Our pull switch opens the lamp circuit with a turning cam, and this spring is the contact that rides on it. There are two per switch, 100,000 a year, carrying 0.26 A at 230 V for 20,000 pulls.

Origin: the cam's axis, at the seat of the spring's foot. A 2.5 mm rivet stands at x = 8, y = 0, in a pocket 7.2 wide. A terminal's upright stands at x = 12.3. The cam's surface to be followed lies 4.0 to 6.1 up; a disc turns at 6.2. At rest a brass flat lies at y = 6.8; crests pass at up to 8.5 radius. After each crest the spring must drop off a step, whose face then rests at x = −1.5, and keep the cam from turning back past it.

On brass it should press with 0.5 to 3 N.

It must conduct and flex for years, so it is phosphor bronze strip, 0.3 mm thick, from a progressive die. The bends have an inside radius of three thicknesses.

There is little length between rivet and cam, so the spring goes round a corner. From the foot it rises at x = 12, runs sideways as an arm, then turns back as a blade along the brass flat. The blade is 10.7 long and the arm adds 7.6 of free length. The rate at the tip is EI / (L³/3 + L²a) = 742 / 1,280 = 0.58 N/mm; the blade alone would be three times as stiff. Preset by about 1 mm, it presses with 0.6 N on the flat and about 1.5 N near the crest. A spring made to the shape in which it lies on the flat would only touch the brass there, with 0 N. So the corner between arm and blade is bent 6° past square, and the program draws the spring free: the inner face of its tip lies at y = 5.8, 1.0 mm inside the flat.

The blade is 3 high and ends 6.0 up, just under the disc. Its tip stops at x = 1.3, 2.8 mm from the step's face, so it drops freely and then blocks the cam's return.

The part in OpenSCAD (millimetres):

```openscad
// Contact leaf, drawn free, with its preset.

$fn = 96;

RIVET_R = 8;
RIVET_HOLE = 2.65;
FOOT_W = 7;
STRIP = 0.3;
LEAF_R = 12;
LEAF_H = 6;
LEAF_W = 3;
BLADE_W = 3;
BLADE_TIP = 1.3;
PRESET = 1;  // the brass flat lifts the free tip so far
CAM_R = 6.5;

bend = 3 * STRIP;  // inside radius
outer = bend + STRIP;
back = CAM_R + 2 * STRIP;
lean = asin(PRESET / (LEAF_R - outer - BLADE_TIP));  // the free blade's angle to the flat
eps = 0.01;

// points along an arc about c, from angle a to angle b
function arc(c, r, a, b, steps = $fn / 2) =
    [for (i = [0:steps]) let (t = a + (b - a) * i / steps) c + r * [cos(t), sin(t)]];

// an upright whose outer face lies at LEAF_R, bent up from the foot
module upright() {
    c = [LEAF_R - outer, outer];
    translate([0, LEAF_W - FOOT_W / 2, 0])
        rotate([90, 0, 0])
            linear_extrude(LEAF_W)
                polygon(concat(
                    [[LEAF_R, LEAF_H]],
                    arc(c, outer, 0, -90),
                    [[RIVET_R, 0], [RIVET_R, STRIP]],
                    arc(c, bend, -90, 0),
                    [[LEAF_R - STRIP, LEAF_H]]
                ));
}

// a round foot about its rivet, cut straight short of the bend
module foot() {
    linear_extrude(STRIP)
        difference() {
            translate([RIVET_R, 0])
                circle(d = FOOT_W);
            translate([LEAF_R - bend - 1.5 * STRIP, -FOOT_W])
                square([FOOT_W, 2 * FOOT_W]);
        }
}

module rivet_hole() {
    translate([RIVET_R, 0, -eps])
        cylinder(d = RIVET_HOLE, h = STRIP + 2 * eps);
}

// the free blade leans in past the brass flat, its tip behind a step
module blade() {
    c = [LEAF_R - outer, back - outer];
    translate([0, 0, LEAF_H - BLADE_W])
        linear_extrude(BLADE_W)
            polygon(concat(
                [[BLADE_TIP, back - PRESET]],
                arc(c, outer, 90 + lean, 0),
                [[LEAF_R, -FOOT_W / 2], [LEAF_R - STRIP, -FOOT_W / 2]],
                arc(c, bend, 0, 90 + lean),
                [[BLADE_TIP, back - STRIP - PRESET]]
            ));
}

union() {
    difference() {
        union() {
            upright();
            foot();
        }
        rivet_hole();
    }
    blade();
}
```
